This lid closes the open end of a drone's cylindrical battery capsule and guides it into the hull. It sees 1 MPa of sea water from outside. Take the capsule's rim as datum. Behind it, the capsule is 118 mm outside and has a 113.2 mm mouth that narrows to a 112 mm seal bore between 6.4 and 8 mm deep; three M3 screws (both sides, bottom) enter radially 4.5 mm behind. Ahead, the hull's rim starts at 2.5 mm, its 110 mm well ends at a wall at 14.5 mm, and two 4 mm lock pins, one on each side, point inward at 9 mm, reaching a radius of 51 mm. The lid carries a power plug on the axis (M16 stem, flat uppermost, 10 mm long, with a 3 mm nut), an M10 x 1 relief valve 32 mm above it, and three M3 posts with 3 mm studs, evenly spaced on a 43 mm radius with one at the bottom. We need 2,000 a year.

The lid is a flat web between two rims. The web is 6 mm thick, so that the plug's 10 mm stem passes it and its nut. Taken as freely supported at a radius of 49.5 mm, it sees 1.24 x (49.5 / 6)^2 = 84 MPa at 1 MPa, and about twice that at the plug's hole. 6061-T6 yields at 276.

The rear rim enters the capsule and carries two O-ring grooves. It is thicker near the web, because the radial M3 holes lie on the wet side of the rings and must stay blind. The front rim fits the well with 0.1 mm play all round, and the lock pins drop into two countersunk holes in it.

Turning this from solid would cut away both hollows, so the blank is forged with its web and rims, then turned. The plug's hole is milled to a D, which keeps the poles level. Hard anodising protects it from sea water.

CAD program (CadQuery, mm):

```python
"""Battery lid. Z points ahead into the hull and Y up; the capsule's rim lies at Z = -42."""

import math
import cadquery as cq

HULL_R = 59
SEAL_BORE_R = 56  # H8 bore for 2 mm cords
SPIGOT, SPIGOT_R, SPIGOT_SCREW = 17, 55.95, 4.5
GROOVES, GROOVE_W, GLAND = (9.8, 13.9), 2.7, 1.55  # O-ring grooves from a spigot's shoulder
MOUTH_STEP, MOUTH_DEPTH, LEAD_IN = 0.6, 6.4, 1.6  # the screw holes lie in a wider mouth, which the O-rings pass untouched
PORT_AFT = -39.5
WELL_R = 55
LOCK_Z = -33
POWER_R = 8
POWER_FLAT = 7.2
BULKHEAD_BACK = -27.5
CAPSULE_MOUTH = -42
LID_WEB, VALVE_Y = -36, 32
PACK_POST_R, PACK_POSTS = 43, (30, 150, 270)


def polar(r, degrees):
    return r * math.cos(math.radians(degrees)), r * math.sin(math.radians(degrees))


def turned(points):
    """A solid of (radius, z) points, revolved about Z."""
    return cq.Workplane("XZ").polyline(points).close().revolve(360, (0, 0, 0), (0, 1, 0))


def hole(at, along, steps):
    """The cutter of a drilled hole with (radius, depth) steps and a drill point."""
    mouth, (r, depth) = steps[0][0], steps[-1]
    cutter = turned([(0, -0.5), (mouth, -0.5), *steps, (0, depth + 0.6 * r)])
    return cq.Workplane(obj=cutter.val().moved(cq.Location(cq.Plane(origin=at, normal=along))))


def tapped(at, along, size, length, depth, pitch=0.5):
    """A tapped hole; the thread is drawn at its major diameter."""
    r = (size - pitch) / 2
    return hole(at, along, [(size / 2, length), (r, length), (r, depth)])


def radial(angle, r, z):
    """Place and direction of a hole that points at the axis."""
    return (*polar(r, angle), z), (*polar(-1, angle), 0)


REGISTER_R = SPIGOT_R + MOUTH_STEP


def spigot(shoulder, way):
    """A hull spigot from its shoulder to its tip: the register that takes the screws, two O-ring grooves and a lead-in."""
    root, register = SEAL_BORE_R - GLAND, MOUTH_DEPTH - 0.2
    points = [(REGISTER_R, 0), (REGISTER_R, register), (SPIGOT_R, register + LEAD_IN)]
    for g in GROOVES:
        points += relief(SPIGOT_R, root, g - GROOVE_W / 2, g + GROOVE_W / 2)
    return [(r, shoulder + way * z) for r, z in points + [(SPIGOT_R, SPIGOT - 1), (SPIGOT_R - 0.5, SPIGOT)]]


def relief(r, root, z0, z1):
    """A recess in a bore or on a shaft."""
    return [(r, z0), (root, z0), (root, z1), (r, z1)]


def power_hole(depth):
    """The D-shaped hole, flat uppermost, that sets the poles of a half of the battery connector level."""
    r, flat = POWER_R + 0.1, POWER_FLAT + 0.05
    x = math.sqrt(r**2 - flat**2)
    return (
        cq.Workplane("XY", origin=(0, 0, CAPSULE_MOUTH))
        .moveTo(-x, flat)
        .threePointArc((0, -r), (x, flat))
        .close()
        .extrude(depth)
        .edges("|Z")
        .fillet(2.5)
    )


LID_SECTION = [(0, LID_WEB), (51, LID_WEB), (51, BULKHEAD_BACK - 0.5), (WELL_R - 1, BULKHEAD_BACK - 0.5), (WELL_R - 0.1, BULKHEAD_BACK - 1.5), (WELL_R - 0.1, PORT_AFT), (HULL_R, PORT_AFT),
               (HULL_R, CAPSULE_MOUTH), *spigot(CAPSULE_MOUTH, -1), (52.5, CAPSULE_MOUTH - SPIGOT), (52.5, CAPSULE_MOUTH - 8), (49.5, CAPSULE_MOUTH - 7), (49.5, CAPSULE_MOUTH), (0, CAPSULE_MOUTH)]
CAPSULE_SCREWS = [(a, CAPSULE_MOUTH - SPIGOT_SCREW) for a in (0, 180)]
KEEL_SCREW = (270, CAPSULE_MOUTH - SPIGOT_SCREW)  # the bottom screw, which also holds a keel under the capsule; it too lies outside the seals
POSTS = [polar(PACK_POST_R, a) for a in PACK_POSTS]
LID_HOLES = [
    tapped((0, VALVE_Y, LID_WEB), (0, 0, -1), 10, 8, 10, pitch=1),
    *[tapped(*radial(a, REGISTER_R, z), 3, 4.4, 5.4) for a, z in (*CAPSULE_SCREWS, KEEL_SCREW)],
    *[hole(*radial(a, WELL_R - 0.1, LOCK_Z), [(2.85, 0), (2.25, 0.6), (2.25, 6)]) for a in (0, 180)],
    *[tapped((x, y, CAPSULE_MOUTH), (0, 0, 1), 3, 3.6, 4.4) for x, y in POSTS],
]

lid = turned(LID_SECTION).cut(power_hole(LID_WEB - CAPSULE_MOUTH))
for cutter in LID_HOLES:
    lid = lid.cut(cutter)

result = lid
```
